Each of the two cables of a mains-voltage motor leaves under a cover that clamps its rubber grommet. One design serves both places. Sizes in mm: height above the casting's flat top, x from the middle, z rearward from the cover's front.
- Screws: M2.5 × 8 socket heads, 4.5 across, 2.5 high, at x ±11.75, z 9. They should go 5 into the casting, with heads sunk.
- Grommet, free: round-topped, 12 wide, z 1.2 to 7, 9.9 high in front and falling in an ellipse to 8.6 at z 7; waist 8.4 wide, 9.6 high, z 0 to 1.2. Squeeze it by 0.4 in height and hold it both ways along z.
- Cable: up to 6 across, sloping 30° down from height 5 at the front; its jacket ends at z 7.8. The casting's window, 6.8 wide, runs from z 5 to 13.
- Room: 40 wide, 16 long, 15 high.
- Hand tugs on the cable; up to 100 °C.
- 40,000 a year.

An insulating cover with ribs inside, 40,000 a year, is a job for injection moulding. Glass-filled PA6 keeps its grip on the grommet when warm.

The grommet sets the middle: a tunnel 12 mm wide and 9.5 mm high under a 1.5 mm roof, so the hood is 11 mm high. The front wall's opening is 8 × 9.2 mm and pinches the waist. A second rib at z 7 stops the grommet from behind. Its 6.6 mm opening lets the jacket past. The back falls in a quarter ellipse to the casting. The tunnel's roof falls with it, to 8.2 mm at z 7, and so squeezes the grommet by 0.4 mm there too.

Ears 5.5 mm high carry the screws, making the hood 30.5 mm wide. Seats at 2.9 mm put 5.1 mm of screw into the casting and sink the heads 0.1 mm below the ears.

Pockets under the ears and a wider recess behind the rib keep most walls near 1.5 mm. The hump's shoulders stay about 2.5 mm thick and the corners behind the screws 3 to 4 mm, so sink marks may show there. Outside the screw heads the wall is only 0.9 mm. All hollows open downward and all screw seats upward, with 1° of draft, so the mould needs no slide.

The model, in CadQuery:

```python
"""Hood."""

from math import hypot, radians, tan
import cadquery as cq

HOOD_W = 30.5
HOOD_L = 15.5
HOOD_H = 11
EAR_H = 5.5
HUMP_W = (17.4, 9.8)  # at the ears, at the crown
HUMP_R = (2.5, 3.5)
EAR_R = 1
HOOD_EDGE_R = 0.6
HOOD_FRONT_R = 0.4
HOOD_DRAFT = 1
HOOD_SINK = 0.3  # the middle of the back's ellipse lies so far under the casting's top, for draft
HOOD_SCREW_PITCH = 23.5
HOOD_SCREW_Z = 9
HOOD_SEAT_D = 5.1
HOOD_SEAT_H = 2.9
HOOD_HOLE_D = 2.9
HOOD_WALL = 1.5
TUNNEL_W = 12
TUNNEL_H = 9.5
TUNNEL_END = (16, 4)  # cored out behind the grommet, to keep the wall even: wide, high
HOOD_RIB_T = 1.2
MOUTH = (8, 9.2)  # opening in the front rib, which clamps the grommet's waist: wide, high
BACK_STOP = (6.6, 5.5)  # opening in the rib behind the grommet
GROMMET_L = 7


def slope(angle):
    return tan(radians(angle))


HOOD_SCREWS = [(side * HOOD_SCREW_PITCH / 2, HOOD_SCREW_Z) for side in (-1, 1)]


def arch(width, height, start, length):
    """Round-topped and a little wider at its foot, standing on y = 0; it runs along z from start."""
    side = width / 2 + width / 2 * slope(HOOD_DRAFT)
    return (
        cq.Workplane("XY", origin=(0, 0, start))
        .moveTo(width / 2, height - width / 2)
        .threePointArc((0, height), (-width / 2, height - width / 2))
        .lineTo(-side, 0)
        .lineTo(side, 0)
        .close()
        .extrude(length)
    )


def hood_back(wall=0):
    """The hood from the side, a quarter of an ellipse; it is extruded across the hood's width."""
    return (
        cq.Workplane("ZY")
        .workplane(offset=-HOOD_W)
        .center(0, -HOOD_SINK)
        .ellipse(HOOD_L - wall, HOOD_H + HOOD_SINK - wall)
        .extrude(2 * HOOD_W)
    )


def hood_rib(start, end, opening):
    """Across the tunnel, with an arch for the cable."""
    lean = HOOD_H * slope(HOOD_DRAFT)
    return (
        cq.Workplane("YZ")
        .polyline([(0, start), (HOOD_H, start - lean), (HOOD_H, end + lean), (0, end)])
        .close()
        .extrude(HOOD_W / 2, both=True)
        .cut(arch(*opening, start - 1, end - start + 2))
    )


def hood_tunnel():
    end = (
        cq.Workplane("ZX")
        .center(GROMMET_L + HOOD_RIB_T / 2 + HOOD_L / 2, 0)
        .rect(HOOD_L, TUNNEL_END[0])
        .extrude(TUNNEL_END[1], taper=HOOD_DRAFT)
    )
    return (
        arch(TUNNEL_W, TUNNEL_H, 0, HOOD_L)
        .union(end)
        .intersect(hood_back(HOOD_WALL))
        .cut(hood_rib(-1, HOOD_RIB_T, MOUTH))
        .cut(hood_rib(GROMMET_L, GROMMET_L + HOOD_RIB_T, BACK_STOP))
    )


def hood_pockets():
    """Cored from below, in front of each screw."""
    x0, x1 = TUNNEL_W / 2 + HOOD_WALL, HOOD_W / 2 - HOOD_WALL
    end = HOOD_SCREW_Z - HOOD_SEAT_D / 2 - 1.2
    outline = cq.Sketch().rect(end - HOOD_WALL, x1 - x0).vertices().fillet(0.6)
    return (
        cq.Workplane("ZX", origin=((x0 + x1) / 2, 0, (HOOD_WALL + end) / 2))
        .placeSketch(outline)
        .extrude(EAR_H - HOOD_WALL, taper=HOOD_DRAFT)
        .faces(">Y")
        .edges()
        .fillet(0.4)
        .mirror("YZ", union=True)
    )


ear = HOOD_W / 2 - EAR_H * slope(HOOD_DRAFT)
side = [(HOOD_W / 2, 0), (ear, EAR_H), (HUMP_W[0] / 2, EAR_H), (HUMP_W[1] / 2, HOOD_H + HOOD_SINK)]

hood = (
    cq.Workplane("XY", origin=(0, 0, -1))
    .polyline(side + [(-x, y) for x, y in side[::-1]])
    .close()
    .extrude(HOOD_L + 2)
)
for (x, y), radius in zip(side[1:], (EAR_R, *HUMP_R)):
    hood = (
        hood.edges("|Z")
        .filter(lambda e: hypot(abs(e.Center().x) - x, e.Center().y - y) < 0.01)
        .fillet(radius)
    )

hood = hood.intersect(hood_back())
hood = (
    hood.faces("%EXTRUSION")
    .edges()
    .filter(lambda e: e.Center().y > 1 and e.Center().z > 0)
    .fillet(HOOD_EDGE_R)
)

# the front leans back by the draft
behind_front = (
    cq.Workplane("XY")
    .box(2 * HOOD_W, 2 * HOOD_W, 2 * HOOD_W, centered=(True, True, False))
    .rotate((0, 0, 0), (1, 0, 0), HOOD_DRAFT)
)
hood = hood.intersect(behind_front)
hood = hood.faces("<Z").edges().filter(lambda e: e.Center().y > 1).fillet(HOOD_FRONT_R)

hood = hood.cut(hood_tunnel()).cut(hood_pockets())
for x, z in HOOD_SCREWS:
    hole = cq.Workplane("ZX", origin=(x, 0, z)).circle(HOOD_HOLE_D / 2).extrude(HOOD_SEAT_H)
    seat = cq.Solid.makeCone(
        HOOD_SEAT_D / 2,
        HOOD_SEAT_D / 2 + HOOD_H * slope(HOOD_DRAFT),
        HOOD_H,
        cq.Vector(x, HOOD_SEAT_H, z),
        cq.Vector(0, 1, 0),
    )
    hood = hood.cut(hole).cut(cq.Workplane(obj=seat))

result = hood
```
